Spindle shaft of a belt-driven milling head, 300 a year. Depths run from the nose face.

- Tool: BT30 taper, 31.75 at the face; run-out 0.005 mm. Two keys, 15.9 wide, sit 16 deep, with M6 screws 27 from the axis.
- A fixed ring, bored 76.6, seals round the nose at 17 to 25.
- Flinger, 45 bore, from 26; front bearings to 107, then an M45x1.5 nut, 14 long.
- Rear bearings, 35 bore, 255 to 283; M35x1.5 nut, 12 long. Fixed cap bored 32.5, 298 to 312.
- Pulley, 24 bore, 316 to 346, key 8 x 8 x 25; M24x1.5 nut, 12 long. A spring seat pushes on the tail at 366 with 4.6 kN.
- Clamp: fingers 17.35 across, with 4.2 lands, tips at 61 clamped and 56.6 released, where they open to 21.6. Their 17.35 gripper stops at 118; a 12 drawbar runs on to the tail.
- 4,000 rpm, 20 N m, 1,500 N sideways at the nose, 500,000 tool changes.

Taper and journals must run true to each other and outlast 500,000 changes. The shaft is therefore turned from 20MnCr5, gun-drilled, case hardened, then ground. Reliefs 3 mm wide beside the threads let the wheel run out.

Behind the nose the shaft steps down: 45, 42, 35, 32, 24. Bearings, nuts and pulley can all go on from the tail. The 76 mm nose leaves 0.3 mm to its sealing ring. At the front bearings, 1,500 N x 81 mm on a section of 8,750 mm³ gives 14 MPa.

Inside, a 17.4 bore holds the fingers shut. A 21.6 recess from 55.5 to 61.4 gives their lands room to open, and a 45 degree ramp closes them again on the way back. The step at 118 stops the gripper. Behind it the bore is 12.1 for the drawbar; under the 4 mm deep keyway that leaves 1.95 mm, so the tail has no room for a thicker bar.

A 16 mm slot crosses the nose for the keys. The face also has four M8 holes.

The model, in OpenSCAD:

```openscad
// Shaft.

$fn = 96;
eps = 0.01;

NOSE = 50;
NOSE_D = 76;
NOSE_L = 26;
TAPER_D = 31.75;  // BT30 spindle
TAPER = 7 / 24;
THROAT_D = 17.4;
SLOT_W = 16;
SLOT_DEPTH = 16;
KEY_R = 27;
FRONT_BEARING = [45, 75, 16];  // 7009
REAR_BEARING = [35, 62, 14];   // 7007
X_FRONT = 5;
SPACER_L = 20;
X_REAR = 205;
X_SHOULDER = X_FRONT + 2 * FRONT_BEARING[2] + SPACER_L;
X_REAR_NUT = X_REAR + 2 * REAR_BEARING[2];
X_PULLEY = 266;
PULLEY_W = 30;
TAIL_D = 24;
X_TAIL = 316;
NUT_L = 14;
TAIL_KEY = [8, 8, 25];  // width, height, length
FINGER_DEPTH = 61;
BAR_D = 12;
X_BAR = 68;

Z_NUT = NOSE + X_SHOULDER;
Z_REAR = NOSE + X_REAR;
Z_REAR_NUT = NOSE + X_REAR_NUT;
Z_PULLEY = NOSE + X_PULLEY;
SHAFT_L = NOSE + X_TAIL;
Z_TAIL = Z_PULLEY + PULLEY_W;
Z_STOP = NOSE + X_BAR;
Z_RAMP = FINGER_DEPTH + 2.5;
JOURNAL = FRONT_BEARING[0] + 0.01;
REAR_JOURNAL = REAR_BEARING[0] + 0.01;
WAIST_D = 42;
NECK_D = 32;
FINGER_ROOM = 21.6;
KEYWAY_Z = Z_PULLEY + PULLEY_W / 2;
KEYWAY_FLOOR = TAIL_D / 2 - 4;

// Corners as [diameter, z], from front to rear
outside = [
    [NOSE_D - 1, 0], [NOSE_D, 0.5],
    [NOSE_D, NOSE_L - 0.5], [NOSE_D - 1, NOSE_L],
    [JOURNAL, NOSE_L], [JOURNAL, Z_NUT],
    [45, Z_NUT + 1], [45, Z_NUT + NUT_L - 1], [43, Z_NUT + NUT_L],
    [WAIST_D, Z_NUT + NUT_L],
    [WAIST_D, Z_REAR - 0.4], [WAIST_D - 0.8, Z_REAR],
    [REAR_JOURNAL, Z_REAR], [REAR_JOURNAL, Z_REAR_NUT],
    [35, Z_REAR_NUT + 1], [35, Z_REAR_NUT + NUT_L - 1], [33, Z_REAR_NUT + NUT_L],
    [NECK_D, Z_REAR_NUT + NUT_L],
    [NECK_D, Z_PULLEY - 0.4], [NECK_D - 0.8, Z_PULLEY],
    [TAIL_D - 0.02, Z_PULLEY], [TAIL_D - 0.02, Z_TAIL],
    [TAIL_D, Z_TAIL + 1], [TAIL_D, SHAFT_L - 1], [TAIL_D - 2, SHAFT_L]
];

// The bore, from rear to front
inside = [
    [BAR_D + 0.1, SHAFT_L], [BAR_D + 0.1, Z_STOP],
    [THROAT_D, Z_STOP], [THROAT_D, Z_RAMP],
    [FINGER_ROOM, Z_RAMP - 2.1], [FINGER_ROOM, Z_RAMP - 8],
    [THROAT_D, Z_RAMP - 8], [THROAT_D, (TAPER_D - THROAT_D) / TAPER],
    [TAPER_D, 0]
];

// Thread run-outs: [thread diameter, z]
grooves = [[45, Z_NUT], [35, Z_REAR_NUT], [TAIL_D, Z_TAIL]];

module turned() {
    rotate_extrude()
        difference() {
            polygon([for (p = concat(outside, inside)) [p[0] / 2, p[1]]]);
            for (g = grooves)
                translate([(g[0] - 2.2) / 2, g[1] - 1])
                    square([10, 3]);
        }
}

// A tapped hole towards the rear, drilled on to its core depth
module tapped(d, depth, pitch) {
    core_d = round(10 * (d - pitch + 0.01)) / 10;
    translate([0, 0, -eps]) {
        cylinder(d = d, h = depth + eps);
        cylinder(d = core_d, h = depth + 2.5 * pitch + eps);
    }
}

module keyway() {
    reach = (TAIL_KEY[2] - TAIL_KEY[0]) / 2;
    hull()
        for (side = [-1, 1])
            translate([KEYWAY_FLOOR, 0, KEYWAY_Z + side * reach])
                rotate([0, 90, 0])
                    cylinder(d = TAIL_KEY[0], h = TAIL_KEY[1]);
}

module shaft() {
    difference() {
        turned();

        // Slot for the drive keys
        translate([-NOSE_D / 2 - 1, -SLOT_W / 2, -eps])
            cube([NOSE_D + 2, SLOT_W, SLOT_DEPTH + eps]);

        keyway();

        // Nose taps
        for (a = [60, 120, 240, 300])
            rotate([0, 0, a])
                translate([55 / 2, 0, 0])
                    tapped(8, 14, 1.25);

        // Key taps
        for (x = [-KEY_R, KEY_R])
            translate([x, 0, SLOT_DEPTH])
                tapped(6, NOSE_L - SLOT_DEPTH + 2, 1);
    }
}

shaft();
```
